A sliding forearm rest is kept on its deck by four of these guides, 20,000 a year. Take z = 0 at the underside of the rest. There a round boss, 5.8 mm across and 2.4 mm long, points down, with a pilot hole for a 2.9 mm tapping screw whose head is 5.5 mm across. Below the rest come a washer 0.8 mm thick with an 8.2 mm hole, and then the ABS deck, 3 mm thick, with a slot 8.4 mm wide. The guide travels 40 mm along the slot, dry, and stops the rest at the slot's ends. It must also hold the rest down when the arm is tugged upward on one side, which puts up to 54 N on a guide. It is fitted from below.

Dry sliding on ABS points to acetal, and at 20,000 a year it is moulded. The stem is 8 mm wide, which leaves 0.2 mm on each side of the slot, and 11 mm long, with two flats that keep it square. Above the deck it narrows to a round neck under 8 mm, so that it passes the washer.

A flange of 15 x 2 mm reaches 3.3 mm under the deck on each side and takes the tug. It runs 0.25 mm clear, so the rest slides freely. A 5.9 mm socket drops over the boss and seats on its tip, and the neck ends 0.1 mm short of the rest so that only the boss sets the height. The screw goes in from below through a 3.2 mm hole and presses on 2.6 mm of solid acetal. Nothing has to be held while it is driven.

CAD program (CadQuery, mm):

```python
"""Shoe. Its flats run in the slot and its flange under the deck. It sits on the rest's boss, and its screw passes through it from below"""

import cadquery as cq

DRAFT = 1
RIB_DRAFT = 0.5
BOSS = 6
CLEAR = 3.2
BASE_WALL = 3
SHOE_STEM, SHOE_L, SHOE_D, SHOE_T, SHOE_PLAY, GLIDE_T = 8, 11, 15, 2, 0.25, 0.8
SHOE_BOSS, SHOE_PILOT, SHOE_SEAT = 5.8, 2.4, 5  # the rest's boss, how far it enters the shoe, and the screw's seat


def disc(z, d, height, taper=0):
    return cq.Workplane("XY", origin=(0, 0, z)).circle(d / 2).extrude(height, taper=taper)


def slot(z, length, width, height, taper=0):
    return cq.Workplane("XY", origin=(0, 0, z)).slot2D(length, width).extrude(height, taper=taper)


flange, neck = -GLIDE_T - BASE_WALL - SHOE_PLAY, -GLIDE_T - 0.2
shoe = (
    disc(flange, SHOE_D, -SHOE_T, DRAFT)
    .union(slot(flange, SHOE_L, SHOE_STEM, neck - flange, RIB_DRAFT))
    .union(disc(neck, SHOE_STEM - 0.1, GLIDE_T + 0.1, 6))
    .cut(disc(-SHOE_PILOT, SHOE_BOSS + 0.1, SHOE_PILOT, -DRAFT))
    .cut(disc(0, SHOE_BOSS + 0.8, -0.4, 40))
    .cut(disc(0, CLEAR, -SHOE_SEAT))
    .cut(disc(-SHOE_SEAT, BOSS + 0.2, -SHOE_T, -DRAFT))
)

result = shoe
```
